Wanted: the small gear on the travel motor of a pallet shuttle.

- It drives a gear of 36 teeth, module 2.5, 20° pressure angle, 22 mm wide, with its axis 68.75 mm away.
- Motor shaft: 20 mm in diameter, 34 mm long beyond its shoulder, with a 6 x 6 x 32 mm key.
- Peak torque 53 N m in either direction, with frequent starts.
- The shaft runs in a planetary gearbox that must not take any pressing or hammering during fitting.
- It must not creep along the shaft, and must come off again for service.
- -25 to 40 °C, greased. 300 a year.

The axis distance settles the tooth count: 2 x 68.75 / 2.5 = 55 teeth in all, less 36, gives 19.

At 53 N m the teeth carry 53 / 0.02375 = 2.2 kN. Over the full 22 mm width that bends them to about 130 MPa. They reverse constantly, so the gear is hobbed from 16MnCr5 and case hardened against wear.

No force may go into the gearbox, so the bore slides onto the shaft by hand and a broached keyway takes the torque. A hub 36 mm in diameter fills the remaining 12 mm of shaft. It holds an M6 set screw opposite the keyway, where the hub wall is 8 mm thick, and that screw stops any creep.

Between the keyway and the tooth roots there are still about 7.5 mm of steel. The bore is ground after hardening.

The model, in build123d:

```python
"""Pinion."""

import math
from collections import namedtuple
from build123d import *

KEYS = {20: (6, 6, 3.5, 2.8), 25: (8, 7, 4, 3.3), 30: (8, 7, 4, 3.3), 32: (10, 8, 5, 3.3)}  # DIN 6885 by shaft: width, height, depth in shaft and hub
GEAR_KEY_L = 32
KEY_PLAY = 0.04
MODULE, PRESSURE_ANGLE, BACKLASH = 2.5, 20, 0.2
PINION_Z = 19
GEAR_W = 22
GEAR_HUB_L = 12
PINION_HUB_D = 36
Gearmotor = namedtuple("Gearmotor", "gearbox adapter square motor shaft key")  # lengths, the servo's frame size, the output's diameter and key
CHANNEL_MOTOR = Gearmotor(70, 25, 80, 185, 20, GEAR_KEY_L)
TOP = (Align.CENTER, Align.CENTER, Align.MAX)


def drilled(d, depth, face, points):
    with Locations(face), Locations(*points):
        Cylinder(d / 2, depth, align=TOP, mode=Mode.SUBTRACT)


def keyway(d, length):
    """Through the +X side of a bore that starts at z = 0."""
    width, _, _, depth = KEYS[d]
    Box(d / 2 + depth, width + KEY_PLAY, length, align=(Align.MIN, Align.CENTER, Align.MIN), mode=Mode.SUBTRACT)


def under(d, z):
    """The -X side of a hub of that diameter, where its set screw goes."""
    return Plane((-d / 2, 0, z), x_dir=(0, 0, 1), z_dir=(-1, 0, 0))


def corners_of(profile):
    """(radius, z) corners of a turned profile given as (diameter, z) or (diameter, z, chamfer)."""
    points, out = [Vector(p[0] / 2, p[1]) for p in profile], []
    for k, p in enumerate(profile):
        ways = [(points[n] - points[k]).normalized() * p[2] for n in (k - 1, (k + 1) % len(points))] if len(p) > 2 else [Vector()]
        out += [((points[k] + w).X, (points[k] + w).Y) for w in ways]
    return out


def turned(profile, mode=Mode.ADD):
    with BuildSketch(Plane.XZ) as half:
        Polygon(*corners_of(profile), align=None)
    revolve(half.sketch, Axis.Z, mode=mode)


def spur_teeth(count, plane):
    """Involute teeth as a hob leaves them, the first on +X."""
    pitch_r, angle = MODULE * count / 2, math.radians(PRESSURE_ANGLE)
    base, tip, root = pitch_r * math.cos(angle), pitch_r + MODULE, pitch_r - 1.25 * MODULE
    involute = lambda a: math.tan(a) - a
    half = lambda r: (math.pi * MODULE / 2 - BACKLASH) / (2 * pitch_r) + involute(angle) - involute(math.acos(min(base / r, 1)))
    spot = lambda r, a: (r * math.cos(a), r * math.sin(a))
    foot, step = root + 0.3 * MODULE, 2 * math.pi / count
    radii = [foot + (tip - foot) * k / 4 for k in range(5)]
    heel = half(foot) + 0.25 * MODULE / root
    with BuildSketch(plane) as teeth:
        with BuildLine():
            for a in (k * step for k in range(count)):
                for s in (-1, 1):
                    Spline(spot(root, a + s * heel), *(spot(r, a + s * half(r)) for r in radii))
                ThreePointArc(spot(tip, a - half(tip)), spot(tip, a), spot(tip, a + half(tip)))
                ThreePointArc(spot(root, a + heel), spot(root, a + step / 2), spot(root, a + step - heel))
        make_face()
    return teeth.sketch


Gear = namedtuple("Gear", "teeth width bore key hub screw recess", defaults=(None, (), None, None))
HUB_MID = GEAR_W + GEAR_HUB_L / 2
CHANNEL_PINION = Gear(PINION_Z, GEAR_W, CHANNEL_MOTOR.shaft, CHANNEL_MOTOR.shaft, [(PINION_HUB_D, GEAR_W + GEAR_HUB_L)], HUB_MID)


def gear_length(gear):
    return gear.hub[-1][1] if gear.hub else gear.width


def gear_blank(gear, rim):
    """The turned profile with that diameter in place of the teeth, which start at z = 0."""
    starts = [gear.width, *(end for _, end in gear.hub)]
    hub = [corner for (d, end), start in zip(gear.hub, starts) for corner in ((d, start), (d, end, 0.5))]
    mouth = [(gear.bore, gear.recess[1], 0.5), gear.recess, (gear.recess[0], 0)] if gear.recess else [(gear.bore, 0, 0.5)]
    return [*mouth, (rim, 0), (rim, gear.width), *hub, (gear.bore, gear_length(gear), 0.5)]


gear = CHANNEL_PINION

core = MODULE * (gear.teeth - 2.5) - 0.6
with BuildPart() as piece:
    extrude(spur_teeth(gear.teeth, Plane.XY), gear.width, dir=(0, 0, 1))
    drilled(core, gear.width, Plane.XY.offset(gear.width), [(0, 0)])
    turned(gear_blank(gear, core))
    if gear.key:
        keyway(gear.key, gear_length(gear))
    if gear.screw:
        drilled(6, gear.hub[0][0] / 2, under(gear.hub[0][0], gear.screw), [(0, 0)])

result = piece.part
```
